Inside a robot's wrist joint, one piece must close the motor's rear, hold the shaft's fixed bearing and carry the bush of the brake pin. All heights are along the joint's axis, with the rear at +z.

- Housing: bore Ø50, open to the rear, with a seat at z = 7. Three M3 post studs on a 30 mm radius at 60°, 180° and 300°.
- Bearing: 17 × 26 × 5, z = 4 to 9. It takes about 40 N of thrust both ways.
- Brake bush: Ø6.5 pressed in, z = 4 to 10, at 180° on a 21 mm radius, with a collar Ø8 × 0.5 let 1 mm into the rear face.
- Motor: the winding ends at z = 3 and is open inside Ø32; the rotor ends at z = −1. Three leads leave at 0°, 21 mm out, run to the rear and turn outward behind the piece.
- Side port, at 0°: the joint's power and bus wires come in here and pass to the rear at about x = 32.

The brake pin gives the bush sharp sideways blows. 12,000 a year.

The bearing seat must run true to the housing bore, so both diameters are turned on one piece of 6061-T6 and a casting would save little. Milling then adds the flat and the notch, and the piece is anodised.

A pilot of Ø49.96 centres it in the bore, and a Ø67 flange rests on the seat under the posts. The bearing goes in from the front against a lip at z = 9. A snap ring holds it from the other side, because the thrust reverses. That ring needs a groove ahead of the bearing, so a thin nose, Ø31 outside, reaches forward to z = 0. It fits inside the winding's Ø32 and stays 1 mm off the rotor.

Under the brake bush the piece keeps its full 7 mm of thickness. The collar's recess takes 1 mm of it, and the other 6 mm spread the blows over the longest wall available. A 10 mm notch lets the leads out, and the flange is cut flat at x = 27 so that the wires from the side port can pass to the rear.

The model, in build123d:

```python
"""Small carrier."""

import math
from types import SimpleNamespace as Sizes
from build123d import *

SLIP = 0.02  # on the radius of a pilot
LEAD = 0.5  # lead-in chamfer
BREAK = 0.3  # the same on small or thin pieces
CLEARANCE = {2: 2.4, 2.5: 2.7, 3: 3.4, 4: 4.5, 6: 6.6, 8: 8.5}
LARGE_SEAM = Sizes(r=58, collar=56.5, spigot=53, width=12, row=5.6, screw=4, screw_length=10, grip=7, slide=1.5)
SMALL_SEAM = Sizes(r=38.5, collar=37, spigot=33.5, width=8.5, row=4.25, screw=3, screw_length=8, grip=5, slide=1)
LARGE = Sizes(
    name="Large", seam=LARGE_SEAM, r=58, wall=3, front=-63, rim=36, slant=21.5,
    cap_top=63.5, cap_wall=2.5, cap_draft=2, cap_round=9, post_circle=47, posts=(35, 140, 220, 325), cap_ribs=(),
    gear_face=-34, bulkhead=6, gear_r=55, brim=3.3, gear_grip=24, gear_circle=51,  # strain wave gear, size 25
    gear_screw=4, gear_screw_length=30, gear_screws=12, gear_clock=15,
    spline_face=-69, spline_r=42.5, spline_width=10, spline_circle=38.5, flange_screw_length=25,
    cup_r=30.6, cup_wall=0.5, race_r=43.5, race_depth=3.5,
    stator_r=38, stator_bore=26, stack=25, winding=3.5, coils=18, coil_start=5.5, rotor_bore=18,
    bearing="6805", journal=12.5, bearing_r=18.5, bearing_width=7, ring_r=14.4,
    wave_seat=14, seal_seat=16, motor_seal_r=21, track=12, flange_seal_r=16, flange_seal_width=4, seal_lead=1.25,
    wave_ring=Sizes(groove=13.3, thick=1.5, width=3.2, land=2.3),  # the wave generator's spiral ring, in a DIN 471 groove
    shaft_bore=9.5, brake_seat=12, groove=11.45, clip=1.2, star=2, star_root=6, pin_circle=32, guide_r=5, guide_collar=6,
    tube_r=9, tube_bore=7, tube_clock=45, encoder_r=19.5, hub_r=22,
    brim_ring=Sizes(bore=90, cord=1.5), spline_ring=Sizes(bore=66, cord=1.5),  # the O-rings in the gear's two faces
    strip=0.4, preload_free=2.5, brake_springs=2, brake_strip=0.4, brake_free=2.7, brake_fitted=1.8,  # wave springs
    top_post=14, flat=43, meanders=4, meander_web=4.8,
    bus_amps=12, wire="AWG20 PTFE flex", wires_a_pole=2, motor_amps=12, motor_wire="AWG16 PTFE flex",
    rated=120, peak=150)
SMALL = Sizes(
    name="Small", seam=SMALL_SEAM, r=38.5, wall=2.7, front=-45, rim=24.5, slant=21.5,
    cap_top=57, cap_wall=2, cap_draft=3, cap_round=9, post_circle=30, posts=(60, 180, 300), cap_ribs=(170, 190),
    gear_face=-24.5, bulkhead=5, gear_r=35, brim=2.4, gear_grip=16.5, gear_circle=32,  # strain wave gear, size 14
    gear_screw=3, gear_screw_length=22, gear_screws=8, gear_clock=0,
    spline_face=-48, spline_r=25, spline_width=6, spline_circle=22, flange_screw_length=16,
    cup_r=17.7, cup_wall=0.4, race_r=26.5, race_depth=2.5,
    stator_r=25, stator_bore=15, stack=13, winding=4, coils=12, coil_start=6.5, rotor_bore=11,
    bearing="6803", journal=8.5, bearing_r=13, bearing_width=5, ring_r=9.95,
    wave_seat=9.5, seal_seat=11, motor_seal_r=14, track=8, flange_seal_r=12, flange_seal_width=3, seal_lead=1,
    wave_ring=Sizes(groove=9, thick=1.2, width=1.9, land=1.5),  # the wave generator's spiral ring, in a DIN 471 groove
    shaft_bore=6.5, brake_seat=8, groove=7.6, clip=1, star=1.5, star_root=3, pin_circle=21, guide_r=3.25, guide_collar=4,
    tube_r=6, tube_bore=4.5, tube_clock=0, encoder_r=14, hub_r=16,
    brim_ring=Sizes(bore=55, cord=1), spline_ring=Sizes(bore=38, cord=0.6),  # the O-rings in the gear's two faces
    strip=0.3, preload_free=2.1, brake_springs=1, brake_strip=0.25, brake_free=2.3, brake_fitted=1.6,  # wave springs
    top_post=11, flat=27, meanders=3, meander_web=3,
    bus_amps=5, wire="AWG22 PTFE flex", wires_a_pole=1, motor_amps=1.6, motor_wire="AWG22 PTFE flex",
    rated=14, peak=28)
LARGE.sockets = {"J1": (-23.5, 27, 90), "J2": (-23.5, -27, 90), "J3": (-22.5, 16, 0), "J4": (-22.5, -16, 0), "J5": (36, 0, 270), "J6": (-34, -17, 0),
                 "J7": (18, 27, 0), "J8": (-34, 17, 0)}
SMALL.sockets = {"J1": (-20, 11, 0), "J2": (-20, -11, 0), "J3": (-13.5, 18.3, 0), "J4": (-13.5, -18.3, 180), "J5": (23, 0, 270), "J6": (16.5, -19, 180),
                 "J7": (23.5, 13, 270)}
SHAFT_NOSE = 1.2  # beyond the flange seal
TUBE_FLANGE = Sizes(thick=3, wall=2, screw=2, screw_length=5, edge=2.2)  # the cable tube's, and the hub's end wall that it is screwed to
PRELOAD = 1.2  # fitted height of the front bearing's wave spring
BORE_CLIP = Sizes(thick=1, groove=0.5, width=1.6, boss=2.5, nose=4)
WAVE_RING = Sizes(play=0.1, room=0.5)  # in its groove, and round it when it is spread
FRICTION = Sizes(thick=0.8, lining=0.5, shim=0.8, width=3.5, flat=0.7, play=0.1)
PIN = Sizes(shank=2.5, head=4, head_height=2, neck=1.5, neck_length=6, lift=3, short=0.5)
GUIDE = Sizes(neck=3.25, neck_height=2.5, collar=1, sink=0.5, play=0.1)  # the pin's bush
PIN_SPRING = Sizes(wire=0.45, outer=7.7, coils=3, free=8, fitted=3.5)  # 0.55 N with the brake set, 1.65 N released
POST = Sizes(af=5.5, thread=3, stud=6, long_stud=10, socket=7, lower=16, middle=10)
BOARD = 1.6
MOTOR_CODE = Sizes(r=17.25, height=4, disc=1.2, reader_r=13.5, reader=5, reader_height=0.9, gap=0.4)
READER = Sizes(gap=0.5, output=3, bush=2, race=0.5, wall=1.7)  # the output encoder's head, on a ball bearing of its own
CODE_RING = Sizes(disc=1.5, hub=2.5, output=4.5, screw=2, screw_length=3, screw_z=1.4, screw_angle=108, flat=0.25, shoulder=0.25)
MEANDER = Sizes(sheet=0.8, angle=95, spread=22, rim=2.5, eye=3.4)
for j in (LARGE, SMALL):  # the stack of each joint, from the gear to the cap
    j.flange_face = j.front - j.seam.width
    j.front_bearing = j.spline_face - j.bearing_width
    j.flange_seal = j.front_bearing - PRELOAD - j.flange_seal_width
    j.shaft_nose = j.flange_seal - SHAFT_NOSE
    j.tube_seat = j.shaft_nose - LEAD - TUBE_FLANGE.thick
    j.tube_flange = j.flange_seal_r - 1
    j.encoder_seat = j.tube_r - CODE_RING.shoulder
    j.hub_end = j.tube_seat - TUBE_FLANGE.wall
    j.floor = j.gear_face + j.bulkhead
    j.stack_start = j.gear_face + j.coil_start + j.winding
    j.rear_bearing = j.stack_start + j.stack + j.winding + 1
    j.carrier_face = j.rear_bearing + (j.bearing_width + 1) / 2
    j.carrier_top = j.rear_bearing + j.bearing_width + 2
    j.carrier_r = j.post_circle + 3.5
    j.pin_head = j.carrier_top - GUIDE.sink + PIN_SPRING.fitted
    j.star_z = j.pin_head + PIN.lift
    j.star_r = j.pin_circle - PIN.neck - 0.7
    j.linings = (j.star_z - FRICTION.lining, j.star_z + j.star)
    j.friction_rings = (j.linings[0] - FRICTION.thick, j.linings[1] + FRICTION.lining)
    j.springs = [j.friction_rings[0] - j.brake_fitted - k * j.brake_strip for k in reversed(range(j.brake_springs))]  # nested
    j.shim = j.springs[0] - FRICTION.shim
    j.clips = (j.shim - j.clip, j.friction_rings[1] + FRICTION.thick)
    j.shaft_flats = j.clips[0] + LEAD
    j.spacer = j.rear_bearing + j.bearing_width
    j.wave_groove = j.spline_face + j.wave_ring.land
    j.wave_start = j.wave_groove + j.wave_ring.thick + WAVE_RING.play
    j.wave_end = j.spline_face + 2 * j.spline_width
    j.key = (j.wave_start + j.wave_end) / 2
    j.board = j.carrier_top + POST.lower
    j.motor_ring = j.board - MOTOR_CODE.reader_height - MOTOR_CODE.gap - MOTOR_CODE.height
    j.shaft_end = j.motor_ring + MOTOR_CODE.height - MOTOR_CODE.disc
    j.plate = j.board + BOARD + POST.middle
    j.output_ring = j.plate - READER.output - READER.gap - CODE_RING.output
    j.tube_top = j.plate + READER.bush + LEAD
    j.cap_seat = j.plate + MEANDER.sheet + j.top_post
LEAD_NOTCH = 10  # the motor's leads pass the carrier here


def polar(r, angle, z=0):
    return Vector(r * math.cos(math.radians(angle)), r * math.sin(math.radians(angle)), z)


def half_section(*corners):
    """The half section of a round piece. A corner is (r, z), or (r, z, "C", chamfer), or (r, z, "R", radius)."""
    with BuildSketch(Plane.XZ) as section:
        with BuildLine():
            Polyline(*[corner[:2] for corner in corners], close=True)
        make_face()
        for r, z, kind, size in (corner for corner in corners if len(corner) > 2):
            vertex = section.vertices().sort_by_distance((r, z, 0))[0]
            chamfer(vertex, size) if kind == "C" else fillet(vertex, size)
    return section.sketch


def turned(*corners):
    with BuildPart() as body:
        revolve(half_section(*corners), Axis.Z)
    return body.part


def ring(inner, outer, low, high):
    return turned((inner, low), (outer, low), (outer, high), (inner, high))


def on_circle(r, angles, z=0):
    return [Pos(polar(r, angle, z)) * Rot(0, 0, angle) for angle in angles]


def motor_leads(j):
    """Where the leads come out of the winding."""
    return Vector(j.stator_r - 4, 0, j.rear_bearing - 1)


def brake_spot(j, z=0):
    return Pos(-j.pin_circle, 0, z)


LARGE.leads = Sizes(motor=75, brake=22, encoder=25, branches={"J1": 61, "J2": 61, "J3": 66, "J4": 66, "J8": 84}, arch=57, aside=10, bundle=3.4)
SMALL.leads = Sizes(motor=60, brake=45, encoder=22, branches={"J1": 35, "J2": 35, "J3": 27, "J4": 27}, arch=45, aside=2, bundle=2.6)
j = SMALL

pilot, lip = j.stator_r - SLIP, j.rear_bearing + j.bearing_width
nose, boss = j.rear_bearing - BORE_CLIP.nose, j.bearing_r + BORE_CLIP.boss
with BuildPart() as body:
    revolve(half_section((j.bearing_r, nose, "C", BREAK), (boss, nose), (boss, j.rear_bearing), (pilot, j.rear_bearing, "C", LEAD), (pilot, j.carrier_face),
                         (j.carrier_r, j.carrier_face, "C", BREAK), (j.carrier_r, j.carrier_top, "C", BREAK), (j.ring_r + 1, j.carrier_top),
                         (j.ring_r + 1, lip), (j.bearing_r, lip)), Axis.Z)
    add(ring(j.journal, j.bearing_r + BORE_CLIP.groove, j.rear_bearing - BORE_CLIP.thick - 0.1, j.rear_bearing), mode=Mode.SUBTRACT)
    split(bisect_by=Plane.YZ.offset(j.flat), keep=Keep.BOTTOM)
    with BuildSketch(Plane.XY.offset(j.rear_bearing)):
        with Locations((j.flat, 0)):
            SlotCenterToCenter(2 * (j.flat - motor_leads(j).X), LEAD_NOTCH)
    extrude(amount=j.carrier_top - j.rear_bearing, mode=Mode.SUBTRACT)
    with Locations(on_circle(j.post_circle, j.posts, j.carrier_top)):
        Hole(CLEARANCE[POST.thread] / 2)
    with Locations(brake_spot(j, j.carrier_top)):
        CounterBoreHole(j.guide_r, j.guide_collar + GUIDE.play, GUIDE.collar)

result = body.part
```
